A camera's mounting plate sits on two parallel cross tubes and is slid sideways to balance the camera. Two bars above the tubes carry the plate. This piece locks each of them from below.

From the midpoint between the tubes:
- Tubes: carbon, 16 outside and 14 inside, with axes 64 apart.
- The upper bar has a half seat for each tube, ending 0.25 above the axes, and M3 threads 18 to each side of the middle. Screws come from below.
- Camera and plate weigh 5 kg. When the mount rolls or lands hard they push along the tubes with up to 150 N, shared by two clamps.
- The crew loosens it with a hex key at every change of lens, and nothing may drop out of line.
- Make 40 a year.

One bar across both tubes keeps them parallel and needs two screws instead of four. It is 88 long, 9.75 high and 8 thick, milled from 6061-T6 with two half bores of 16.

The screws lie between the tubes, where the bar has its full height and 4.3 mm of metal stands between hole and bore. Outside the tubes 4 mm is enough to close the seats.

Like the upper bar, it ends 0.25 short of the tubes' axes, so the screws grip the tubes before the bars can meet. At 0.6 N m each screw pulls about 1 kN. With friction of 0.15 on both halves, a tube is held with 300 N and one clamp with 600, against 75 N asked.

When the screws are slackened, the half bores still hold the tubes in line while the plate slides. Chamfers of 1.5 take the sharp corners off the underside.

The part in CadQuery (millimetres):

```python
"""Stage clamp. The origin lies midway between the tubes' axes; the tubes run along z, and +y points down, toward the screws' heads."""

import cadquery as cq

CLEAR = {2.5: 2.9, 3: 3.4, 4: 4.5, 5: 5.5}
PINCH = 0.25  # each half of a tube clamp stops this short of the tube's axis; 0.6 N m on its M3 screws grips without crushing
SKID_D = 16
CROSS_Y = 32
RAIL_CLAMP_L = 88
RAIL_CLAMP_H = 10
RAIL_CLAMP_T = 8
RAIL_CLAMP_BOLT = 18
STAGE_CLAMP_HOLES = {-RAIL_CLAMP_BOLT: CLEAR[3], RAIL_CLAMP_BOLT: CLEAR[3]}

width = RAIL_CLAMP_L
height = RAIL_CLAMP_H
thick = RAIL_CLAMP_T
bore = SKID_D
holes = STAGE_CLAMP_HOLES
tubes = (-CROSS_Y, CROSS_Y)
corner = 1.5

part = (
    cq.Workplane("XY")
    .box(width, height - PINCH, thick)
    .translate((0, (height + PINCH) / 2, 0))
    .edges("|Z and >Y")
    .chamfer(corner)
)
part = part.cut(
    cq.Workplane("XY")
    .pushPoints([(x, 0) for x in tubes])
    .circle(bore / 2)
    .extrude(thick, both=True)
)
for x, d in holes.items():
    part = part.cut(
        cq.Workplane("XZ", origin=(x, height, 0)).circle(d / 2).extrude(height)
    )

result = part
```
